A white light bar shines through two windows in the plastic nose of a sweeper. They need a clear cover outside, as part of a lamp band that runs round the nose.

- The nose is bowed in plan to a radius of about 1,070 mm and leans back by about 14°.
- The band lies between two parallel planes, 55.7 mm apart, that rise 22° toward the tail. Leave 1 mm at each.
- At the sides, other covers begin 232.5 mm from the middle; leave a seam of about 1 mm.
- The windows are 176 mm long and 32 mm high, centred in the band, 128 mm either side of the middle.
- The cover must keep water out of both windows and stay clear in sun, grit and washing.
- 200 a year.

The cover must be clear, stand the sun and follow the nose, so I form it from acrylic sheet, 2 mm thick. Acrylic keeps its clarity outdoors, and one simple mould is enough for 200 a year. All four edges are plane cuts, so trimming is plain sawing or routing.

It is 463 mm long and 53.7 mm high between the band's planes, and follows the nose at a distance of 0.15 mm, the least glue line. It is bonded with clear silicone, without screws that could crack it.

The lap round the windows is what keeps water out: about 11 mm above and below, and 15 mm at the outer ends. Between the two windows 80 mm of nose remains as a bonding face. One piece over both windows avoids a seam in the middle.

The part in CadQuery (millimetres):

```python
"""Head lens, drawn where it sits on the sweeper: x points to the tail, z up, y = 0 is the middle, and the origin is on the floor under the rear axle."""

import math
import cadquery as cq

SEAM = 2
BOND = 0.15  # least glue line
NOSE_LINE = [(270, -1086), (330, -1108), (430, -1114), (540, -1108), (630, -1086), (720, -1046), (850, -968), (1100, -790)]  # z, x on the middle plane
ROOF_LINE = [(-1120, 950), (-900, 1010), (-700, 1034), (-450, 1036), (-150, 1029), (100, 1020), (260, 1010), (400, 1000)]  # x, z
PLAN_LINE = [(-1150, 382), (-950, 403), (-750, 421), (-450, 438), (-260, 440), (-100, 440), (400, 440)]  # x, half width at the waist
TUMBLE_LINE = [(60, 0), (300, 0), (480, 0), (560, 3), (700, 18), (800, 38), (900, 63), (1060, 112)]  # z, how far the flank leans in
NOSE_SWEEP, ROOF_CROWN = 42, 28  # fall of each face, 300 from the middle plane
BROW, SHOULDER_R, NOSE_CORNER_R = 200, 70, 125
CHIN_Z = 285
BELT_START, BELT_SLOPE, BAND = (-1057, 626), 0.4, 60  # the hood's lower edge, and the height of the lamp band and trim strip under it
NOSE_SEAM_X, NOSE_SEAM_LEAN = -970, 12.5  # at the chin; degrees


def line(rows, s):
    """A fair curve through rows of (station, value), which never overshoots them."""
    k = min(max(sum(station < s for station, _ in rows) - 1, 0), len(rows) - 2)
    rates = [(rows[i + 1][1] - rows[i][1]) / (rows[i + 1][0] - rows[i][0]) for i in (max(k - 1, 0), k, min(k + 1, len(rows) - 2))]
    p, q = (2 * m * n / (m + n) if m * n > 0 else 0 for m, n in zip(rates, rates[1:]))
    (a, u), (b, v) = rows[k], rows[k + 1]
    if not a <= s <= b:
        return u + p * (s - a) if s < a else v + q * (s - b)
    t = (s - a) / (b - a)
    return (1 + 2 * t) * (1 - t) ** 2 * u + t * t * (3 - 2 * t) * v + (b - a) * t * (1 - t) * ((1 - t) * p - t * q)


def ease(t):
    t = min(max(t, 0), 1)
    return t * t * (3 - 2 * t)


def blend(a, b, r):
    """Distance from two faces that meet in an edge rounded to r."""
    return math.hypot(max(a + r, 0), max(b + r, 0)) + min(max(a, b) + r, 0) - r


def steps(a, b, n):
    return [a + (b - a) * k / n for k in range(n + 1)]


def belt(x, below=0):
    return (x, BELT_START[1] + BELT_SLOPE * (x - BELT_START[0]) - below)


def nose_seam(z):
    return (NOSE_SEAM_X + (z - CHIN_Z) * math.tan(math.radians(NOSE_SEAM_LEAN)), z)


def half_width(x, z):
    """The flank: its plan and its tumblehome."""
    return line(PLAN_LINE, x) - line(TUMBLE_LINE, z)


def outside(x, y, z):
    """About how far a point lies outside the body."""
    bow = (y / 300) ** 2
    lean = (line(NOSE_LINE, z + 20) - line(NOSE_LINE, z - 20)) / 40
    nose = (line(NOSE_LINE, z) + NOSE_SWEEP * bow - x) / math.hypot(1, lean)
    roof = z - line(ROOF_LINE, x) + ROOF_CROWN * bow
    top = max(nose, roof) + max(BROW - abs(nose - roof), 0) ** 3 / BROW**2 / 6
    side = abs(y) - half_width(x, z)
    corner = SHOULDER_R + (NOSE_CORNER_R - SHOULDER_R) * ease((960 - z) / 400) * ease((-x - 500) / 300)
    return blend(top, side, corner)


def normal(p):
    x, y, z = p.toTuple()
    return cq.Vector(*(outside(x + a, y + b, z + c) - outside(x - a, y - b, z - c) for a, b, c in ((3, 0, 0), (0, 3, 0), (0, 0, 3)))).normalized()


def reach(start, way):
    """How far a line from inside the body runs to the skin, and how squarely it meets it."""
    lo, hi = 0, 1000
    for _ in range(18):
        middle = (lo + hi) / 2
        lo, hi = (middle, hi) if outside(*(start + way * middle).toTuple()) < 0 else (lo, middle)
    return lo, normal(start + way * lo).dot(way)


def hit(start, way, depth=0):
    """Where that line comes to depth under the skin."""
    way = way.normalized()
    length, square = reach(start, way)
    return start + way * (length - depth / max(square, 0.3))


def under(start, way, depth):
    """The point at depth square under the place where that line meets the skin."""
    point = hit(start, way)
    return point - normal(point) * depth


def lofted(rows, depth):
    """A solid through sections; a row is a list of (start, way), one for each point of a section."""
    wires = []
    for k, row in enumerate(rows):
        points = [(under if 0 < k < len(rows) - 1 else hit)(*ray, depth) for ray in row]  # the end sections stay plane
        back = [points[-1], row[-1][0], row[0][0], points[0]]
        skin = cq.Edge.makeSpline(points, parameters=[float(i) for i in range(len(points))], scale=False)
        wires.append(cq.Wire.assembleEdges([skin, *(cq.Edge.makeLine(p, q) for p, q in zip(back, back[1:]))]))
    return cq.Solid.makeLoft(wires)


def arch(centre, out, leg, bend=170, half=230, legs=6):
    """The row of a section that runs up one flank, across and down the other; out is the way from centre to its crown."""
    centre, out, across = cq.Vector(*centre), cq.Vector(*out), cq.Vector(0, 1, 0)
    knee = hit(centre, out) - out * bend
    row = [(knee - across * half - out * s, across * -1) for s in steps(leg, 0, legs)[:-1]]
    row += [(knee - across * half, out * math.sin(t) - across * math.cos(t)) for t in steps(0, math.pi / 2, 10)[:-1]]
    row += [(knee - across * s, out) for s in steps(half, 0, 8)[:-1]]
    return row + [(knee, out)] + [(cq.Vector(p.x, -p.y, p.z), cq.Vector(w.x, -w.y, w.z)) for p, w in row[::-1]]


def nose_body(depth):
    return lofted([arch((-700, 0, z), (-1, 0, 0), 90, bend=180, legs=3) for z in steps(250, 750, 18)], depth)


AMBER_Y = 232
LENS = 2


def crossing(below):
    """Where the nose seam meets a line that runs below the hood's edge."""
    lean = math.tan(math.radians(NOSE_SEAM_LEAN))
    return nose_seam((belt(NOSE_SEAM_X - CHIN_Z * lean, below)[1]) / (1 - BELT_SLOPE * lean))


lens = (
    cq.Workplane("XZ")
    .polyline([belt(-1150, BAND), crossing(BAND), crossing(0), belt(-1150)])
    .close()
    .offset2D(-SEAM / 2, "intersection")
    .extrude(AMBER_Y - SEAM / 4, both=True)
    .intersect(cq.Workplane(obj=nose_body(-BOND - LENS)))
    .cut(cq.Workplane(obj=nose_body(-BOND)))
)

result = lens
```
